An air cylinder pulls a gripper's sliding jaw, and its rod needs something to pull on. Datum: the top face of the jaw's slide plate, 15 mm thick.

The rod runs parallel to that face, 70 mm above it. It ends in a 20 mm shoulder and an M16 x 1.5 thread 32 mm long, which takes a 3 mm washer of 30 mm diameter and an 8 mm nut. It pulls with up to 980 N and pushes with up to 1,180 N over 150 mm of travel. Rod and slide are never quite in line, and the rod must not be bent by that.

Two M8 x 30 screws come up through the slide plate, 28 mm apart across the rod. Overhead is a fixed plate, 110 mm above the datum. The jaw's mass counts against the payload. 150 a year.

It is an upright block of 6061-T6, 50 x 16 mm in section and 90 mm high, sawn from flat bar and then drilled and tapped in a jig. Its top stays 20 mm below the fixed plate.

The rod passes a 17.5 mm hole. That leaves 0.75 mm all round the thread for misalignment, while shoulder and washer still bear on the faces. The nut must not clamp the lug, or the rod can no longer shift in the hole and is bent after all: it is set with 0.1 mm of play and secured with thread-locker. With 16 mm of lug, washer and nut, 27 of the thread's 32 mm are used.

The foot is the critical place. 1,180 N at 70 mm make 83 N m. Across the two threaded holes 34 mm of width remain, so the section is 34 × 16²/6 = 1,450 mm³ and sees 57 MPa.

The screws stand in mid-thickness, only 8 mm from the edge about which the lug would tip, so each feels 5.2 kN. They must be tightened well above that; 15 mm of engaged thread allows it.

The model, in CadQuery:

```python
"""Rod lug. The origin is on the rod's axis, in the face that the rod's shoulder meets; y points up, and the slide plate's top face is at y = -70."""

import cadquery as cq

PITCH = {3: 0.5, 4: 0.7, 5: 0.8, 6: 1, 8: 1.25, 10: 1.5, 12: 1.75, 16: 2}
CORE = {3: 2.5, 4: 3.3, 5: 4.2, 6: 5, 8: 6.8, 10: 8.5, 12: 10.2, 16: 14}
THREAD = {5: 12, 6: 16, 8: 18, 10: 24, 12: 24}  # depth of blind threads


def both(size):
    return -size, size


JAW_GUIDE_HEIGHT = 30
HUB_PLATE = (290, 240, 15)
TOP_PLATE_T = 8
BEAM = (40, 80)
BEAM_TOP = -HUB_PLATE[2] - TOP_PLATE_T
BEAM_BOTTOM = BEAM_TOP - BEAM[1]
SLIDE_T = 15
SLIDE_Z = BEAM_BOTTOM - JAW_GUIDE_HEIGHT - SLIDE_T
CYLINDER_Z = -63
ROD_HOLE = 17.5
LUG = (16, 50, 90)
LUG_SCREWS = both(14)


def tapped(point, size):
    """Blind threads, drilled three pitches deeper."""
    depth = THREAD[size]
    core = CORE[size]
    drill_depth = depth + 3 * PITCH[size]
    return (
        cq.Workplane("XY", origin=point)
        .polyline([
            (0, 0),
            (size / 2, 0),
            (size / 2, depth),
            (core / 2, depth),
            (core / 2, drill_depth),
            (0, drill_depth + core * 0.18),
        ])
        .close()
        .revolve(360, (0, 0, 0), (0, 1, 0))
    )


LUG_H = CYLINDER_Z - SLIDE_Z - SLIDE_T

thickness, width, height = LUG
lug = (
    cq.Workplane("XY")
    .moveTo(0, height / 2 - LUG_H)
    .rect(width, height)
    .moveTo(0, 0)
    .circle(ROD_HOLE / 2)
    .extrude(thickness)
)
for x in LUG_SCREWS:
    lug = lug.cut(tapped((x, -LUG_H, thickness / 2), 8))

result = lug
```
